Sixteen arc magnets are glued to a Ø24.5 steel rotor core in two rows of eight, and something must set their pitch and turn the second row 7.5° against the first. Each magnet spans 40°, is 2.5 thick and fills 12.75 of the core's 26.5 length, which leaves 1 mm between the rows; a glass band is then wound over them at Ø29.5, with only 0.5 of running gap outside it. The rotor turns at 8000 rpm, must stay in balance and may reach 125 °C; the yearly need is 5,000.

The free space is a 1 mm slit between the rows and a 5° gap between neighbouring magnets. A thin ring with eight fingers on each face fits into that. I mould it in PBT-GF30, with one row of fingers in each half of a two-plate mould, so the 7.5° offset is cut into the tool and needs no fixture.

The ring is Ø24.7 inside, an easy slide over the core, and Ø29.2 outside, 0.15 under the band. The fingers are 8 long, enough to align a magnet without filling the whole row. They are 4.6° wide at the root, which leaves 0.4° of play, and taper by 0.5° a side.

The gate needs care, because a vestige could lift the band into the running gap. I put it on a flat that lies 0.65 below the band, midway between fingers. A second flat opposite keeps the ring in balance.

CAD program (CadQuery, mm):

```python
"""Magnet cage. A ring between the two rows, whose fingers set the magnets' pitch and the rows' offset."""

from math import cos, radians, sin
import cadquery as cq

DRAFT = 0.5
POLES = 8
MAGNET_ARC = 40
MAGNET_SKEW = 7.5
CAGE_T, CAGE_BORE, CAGE_D, FINGER_L, FINGER_PLAY = 1, 24.7, 29.2, 8, 0.4  # the play is in degrees
CAGE_FLATS, CAGE_ANGLE = 28.2, (MAGNET_ARC + MAGNET_SKEW) / 2  # across the flats, which lie midway between fingers


def polar(r, angle):
    return r * cos(radians(angle)), r * sin(radians(angle))


half = (360 / POLES - MAGNET_ARC - FINGER_PLAY) / 2
finger = (
    cq.Workplane("XY")
    .polyline([polar(CAGE_BORE / 2 + 0.05, -half), polar(CAGE_D / 2 - 0.05, -half),
               polar(CAGE_D / 2 - 0.05, half), polar(CAGE_BORE / 2 + 0.05, half)])
    .close()
    .extrude(FINGER_L, taper=DRAFT)
)

cage = cq.Workplane("XY").circle(CAGE_D / 2).circle(CAGE_BORE / 2).extrude(CAGE_T)
# One flat sinks the gate's vestige clear of the band, and the other keeps the balance.
cage = cage.intersect(cq.Workplane("XY").box(CAGE_FLATS, 2 * CAGE_D, CAGE_T, centered=(True, True, False)))
for row, skew in ((finger.mirror("XY"), 0), (finger.translate((0, 0, CAGE_T)), MAGNET_SKEW)):
    start = (360 / POLES + MAGNET_ARC) / 2 + skew - CAGE_ANGLE
    for i in range(POLES):
        cage = cage.union(row.rotate((0, 0, 0), (0, 0, 1), start + i * 360 / POLES))

result = cage
```
